A toy unicorn's tail is made in two halves, and this is the left one. The tail swings, and presses on the floor to help the toy up. Origin: the pivot pin, on the tail's middle plane.
- Pin: steel, 3 mm, across the body.
- Slot in the rump: 7.2 mm to each side of the middle. Its edges stop the tail.
- Drive: a gear on the same pin, its face 6.3 mm to the left, with 6 ridges 0.65 mm high, flanks at 45°, from 3.8 to 6.2 mm radius. One ridge lies along the middle tooth of the gear, which is a sector of a 33-tooth wheel of module 0.6. Its 12-tooth pinion lies ahead of the pin and 10° down; as the toy stands, a tooth of the pinion points at the pin, and the gear's middle tooth lies half a tooth, 5.45°, above that line. A 25 N spring presses the tail against it from the right. Forced, the tail clicks on in steps of 30° at about 0.18 N m, moving 0.6 mm to the right.
- The tail must reach at least 60 mm from the pin.
- A pull of 90 N along the tail.
- White, smooth to the touch; 100,000 a year.

The root is a drum 18 mm across that fills the slot. It ends flat 6.2 mm from the middle, which leaves 1 mm to the slot's side, enough for the 0.6 mm that a click takes. Steps of 30° give 12 notches in that flat face, each 0.6 mm deep.

The pin runs in a 3.2 mm hole through a 6.4 mm boss. With the pull shared by both halves, the hole sees 45 N over 3 × 6.2 mm, about 2.4 MPa.

From the drum the tail swings down and curls up at its tip, about 70 mm from the pin. At 0.18 N m it can press on the floor there with 2.6 N. It is a hollow shell of 1.5 mm.

A boss near the tip takes one 2 mm screw from the right-hand half, so the left side shows none. It stands 0.7 mm past the seam to locate that half. At the root the pin holds the halves in line.

The part in build123d (millimetres):

```python
"""Left tail."""

from functools import cache
from math import atan, atan2, cos, degrees, exp, hypot, log, radians, sin, tan
from build123d import *

THIN_WALL = 1.5  # legs and tail
DRAFT = 0.6  # degrees, on bosses, ribs and wells
SKIN_DRAFT = 0.026  # 1.5 degrees, on the skins at their seams
PLAY = 0.2
FAR = 200
SMALL_SCREW = 2
WELL_FLOOR = 2.2  # from a seam to the head of its screw
SPIGOT = 0.7  # a boss enters the well that faces it
PILOT = 0.79
PAD = 30  # flats under the legs, from the middle
LEG_TRACK = 35.5  # from the middle to a leg's seam
LEG_GAP = 0.9
CLICK_R = (6.4, 9)
CLICK_DEPTH = 0.6
TAIL = [
    (5.2, 5.5, 5.5, 5, 5.5, 30),  # root
    (15.2, 5, 12.5, 6, 5.8, -20),
    (33.2, -10, 15.5, 5.8, 5.4, -38),
    (52.7, -17.5, 13, 7.4, 5.8, 2),  # bend
    (60.7, -9, 13, 7.6, 6.2, 78),  # tip
]
TAIL_SPINE = [(4.7, 5.5), (16.7, 4), (33.2, -10), (48.7, -17), (58.2, -13.5), (61.2, -4)]
TAIL_SCREW = (58.7, -16.5)
TAIL_DRUM, TAIL_HALF, TAIL_BOSS = 18, 6.2, 6.4  # the drum at its root fills the rump's slot
TAIL_PIN = 3
TAIL_CLICKS, TAIL_CLICK_R = 12, (3.8, 6.2)  # notches of its clutch
MODULE, HEAVY_MODULE = 0.5, 0.6  # the tail's gear and its pinion have the heavy one
HEAVY_TEETH = 33
TAIL_PINION_TEETH = 12
POSTURE = Vector(58.5, 75.7)  # the pinion's shaft, from the toy's own origin: X toward the tail, Y up
TAIL_WAY = 10  # degrees, the way from that shaft to the tail's pin


def polar(radius, angle):
    return Vector(radius * cos(radians(angle)), radius * sin(radians(angle)))


def bearing(start, end):
    return degrees(atan2(end.Y - start.Y, end.X - start.X))


def oval(x, y, depth, half_x, half_y, tilt, fullness):
    """About how far a point lies outside a tilted oval mass; depth is a share of the mass's own."""
    c, s = cos(radians(tilt)), sin(radians(tilt))
    shares = ((x * c + y * s) / half_x, (y * c - x * s) / half_y, depth)
    return (sum(abs(v) ** fullness for v in shares) ** (1 / fullness) - 1) * min(half_x, half_y)


def blend(distances, fillet):
    """Masses that flow into each other, as clay does."""
    least = min(distances)
    return least - fillet * log(sum(exp((least - d) / fillet) for d in distances))


def touch(form, origin, way, inset=0):
    """Where a ray from within comes to lie inset under the form's skin."""
    (x, y, z), (a, b, c) = origin, way.normalized()

    def outside(t):
        p, q, r, e = x + a * t, y + b * t, z + c * t, 0.05
        level = form(p, q, r)
        if not inset or level < -4 * abs(inset) - 1:
            return level
        return level * e / hypot(form(p + e, q, r) - level, form(p, q + e, r) - level, form(p, q, r + e) - level) + inset

    near, far = 0, 2
    while outside(far) < 0:
        near, far = far, far + 2
    for _ in range(10):
        mid = (near + far) / 2
        near, far = (mid, far) if outside(mid) < 0 else (near, mid)
    return Vector(x + a * far, y + b * far, z + c * far)


def surface(sections):
    """A loft through open sections, each a spline through its points."""
    return Shell.make_loft([Wire([Edge.make_spline(points, parameters=list(range(len(points))))]) for points in sections]).face()


def fan(across, along, plane, stretch=(1, 1, 1)):
    """A direction on a dome over the plane; across or along at 1 is level with it."""
    shares = (2 * along, 2 * across, 1 - across**2 - along**2)
    return sum((axis * share * size for axis, share, size in zip((plane.x_dir, plane.y_dir, plane.z_dir), shares, stretch)), Vector())


def long_skin(form, spine, side, inset, stations=22, steps=13, reach=1.45):
    """One side of a long form, lofted through lines along its spine and domed at both ends."""
    line = Edge.make_spline([Vector(p) for p in spine])
    spread = [tan(atan(reach) * k / steps) for k in range(-steps, steps + 1)]
    rows = [(0, t) for t in spread[:steps]] + [(k / stations, 0) for k in range(stations + 1)] + [(1, t) for t in spread[steps + 1 :]]
    sections = []
    for at, along in rows:
        plane = Plane(line @ at, line % at, (0, 0, side))
        ways = (plane.x_dir * (1 if along > 0 else -1), plane.y_dir, -plane.y_dir, plane.z_dir)
        end, left, right, depth = ((touch(form, plane.origin, way) - plane.origin).length for way in ways)
        sections.append([touch(form, plane.origin, fan(across, along, plane, (end, (left + right) / 2, depth)), inset) for across in spread])
    return surface([list(line) for line in zip(*sections)])


def under(skin, block):
    """What a skin cuts out of a block."""
    return sorted(block.split(skin, keep=Keep.ALL), key=lambda solid: solid.volume)[-2]


def slab(x, y, z):
    """A block between two values on each axis."""
    (x0, x1), (y0, y1), (z0, z1) = sorted(x), sorted(y), sorted(z)
    return Solid.make_box(x1 - x0, y1 - y0, z1 - z0, Plane((x0, y0, z0)))


def half_space(side, past):
    return slab((-FAR, FAR), (-FAR, FAR), (-side * past, side * FAR))


def post(at, d, z0, z1, draft=DRAFT):
    """A round post along Z that is d across at z0 and widens toward z1."""
    at, length = Vector(at), abs(z1 - z0)
    plane = Plane((at.X, at.Y, z0), (1, 0, 0), (0, 0, z1 - z0))
    if not draft:
        return Solid.make_cylinder(d / 2, length, plane)
    return Solid.make_cone(d / 2, d / 2 + length * tan(radians(draft)), length, plane)


def pilot(at, screw, z0, z1, share=PILOT):
    """A cored hole for a thread-forming screw, with its lead-in."""
    way = 1 if z1 > z0 else -1
    return post(at, share * screw, z0, z1, -0.5) + post(at, screw + 0.3, z0 - way * 0.05, z0 + way * 0.6, -35)


def boss_d(screw):
    return 1.9 * screw


def well_d(screw):
    return 1.9 * screw + 0.3


def well_tube(at, screw, seam, side, wall=1.2):
    """The tube round a screw well, from the seam outward."""
    return post(at, well_d(screw) + 2 * wall, seam, seam + side * 60)


def well(at, screw, seam, side):
    """A screw well from outside: its bore, the hole in its floor, and the seat for the boss that faces it."""
    floor = seam + side * WELL_FLOOR
    bore = post(at, well_d(screw), floor, floor + side * 60)
    return bore + post(at, screw + 0.25, seam, floor, 0) + post(at, boss_d(screw) + PLAY, seam + side * SPIGOT, seam - side, 0)


LEG_FLAT = LEG_TRACK - PAD - LEG_GAP  # from a leg's seam to its flat inner face
CLICK_SEAT = -LEG_FLAT + THIN_WALL + CLICK_DEPTH  # the notched face in a leg's inner shell
CLUTCH_FACE = CLICK_SEAT + 0.1


def clicks(count, depth, spare=0, radii=CLICK_R):
    """Radial ridges with flanks of 45 degrees, which reach this deep into the notched face."""
    apex, start, end = CLICK_SEAT - CLICK_DEPTH - 0.1, radii[0] - spare, radii[1] + spare
    corners = [(start, side * (z - apex), z) for side, z in ((1, CLUTCH_FACE), (1, CLICK_SEAT - depth), (-1, CLICK_SEAT - depth), (-1, CLUTCH_FACE))]
    ridge = Solid.extrude(Face(Wire.make_polygon(corners)), (end - start, 0, 0))
    return [Rot(Z=360 * k / count) * ridge for k in range(count)]


@cache
def tail_body(side, inset=0, past=0):
    def form(x, y, z):
        return blend([oval(x - cx, y - cy, z / rz, rx, ry, tilt, 2) for cx, cy, rx, ry, rz, tilt in TAIL], 1.5) + SKIN_DRAFT * side * z

    return under(long_skin(form, TAIL_SPINE, side, inset, stations=40, steps=8), half_space(side, past))


def tail_drum(side, inset=0, past=0):
    return post((0, 0), TAIL_DRUM - 2 * inset, -side * past, side * (TAIL_HALF - inset), -DRAFT)


def tail_clicks(count, depth, spare=0):
    return [Pos(Z=TAIL_HALF - CLICK_SEAT) * ridge for ridge in clicks(count, depth, spare, TAIL_CLICK_R)]


@cache
def make_tail(side):
    """Its spring presses the notches of the left half against the tail gear; at about 0.18 N m it clicks on."""
    with BuildPart() as room:
        add([tail_body(side, THIN_WALL, 0.5), tail_drum(side, THIN_WALL + 0.3, 0.5)])
        add(post((0, 0), TAIL_BOSS, -side, side * 10), mode=Mode.SUBTRACT)
        add(post(TAIL_SCREW, boss_d(SMALL_SCREW), -1, 10) if side > 0 else well_tube(TAIL_SCREW, SMALL_SCREW, 1, -1, 1.1), mode=Mode.SUBTRACT)
    with BuildPart() as shell:
        add([tail_body(side), tail_drum(side)])
        add(room.part, mode=Mode.SUBTRACT)
        add(post((0, 0), TAIL_DRUM + 4, side * TAIL_HALF, side * 10), mode=Mode.SUBTRACT)
        add(bore(TAIL_PIN + PLAY, 0, side * TAIL_HALF, ends=(0, 1)), mode=Mode.SUBTRACT)
        if side > 0:
            add([Rot(Z=TAIL_GEAR_ANGLE) * notch for notch in tail_clicks(TAIL_CLICKS, CLICK_DEPTH, 0.2)], mode=Mode.SUBTRACT)
            add(post(TAIL_SCREW, boss_d(SMALL_SCREW), 0, -SPIGOT, 0))
            add(pilot(TAIL_SCREW, SMALL_SCREW, -SPIGOT, 4.4), mode=Mode.SUBTRACT)
        else:
            add(well(TAIL_SCREW, SMALL_SCREW, 0, -1), mode=Mode.SUBTRACT)
    return shell.part


def mesh_distance(teeth_a, teeth_b, module=MODULE):
    return module * (teeth_a + teeth_b) / 2


def meshing(teeth, centre, other_teeth, other_centre, other_angle):
    """The angle at which a gear's teeth fall between those of another."""
    line = bearing(other_centre, centre)
    return line + 180 + ((line - other_angle) * other_teeth / 360 % 1 - 0.5) * 360 / teeth


TAIL_PIVOT = POSTURE + polar(mesh_distance(TAIL_PINION_TEETH, HEAVY_TEETH, HEAVY_MODULE), TAIL_WAY)
TAIL_GEAR_ANGLE = meshing(HEAVY_TEETH, TAIL_PIVOT, TAIL_PINION_TEETH, POSTURE, TAIL_WAY)


def bore(d, z0, z1, at=(0, 0), ends=(1, 1)):
    """A plain bore along Z, with a lead-in at each end."""
    way = 1 if z1 > z0 else -1
    hole = post(at, d, z0, z1, 0)
    for end, z, inward in zip(ends, (z0, z1), (way, -way)):
        if end:
            hole += post(at, d + 0.6, z, z + inward * 0.35, -45)
    return hole


result = make_tail(1)
```
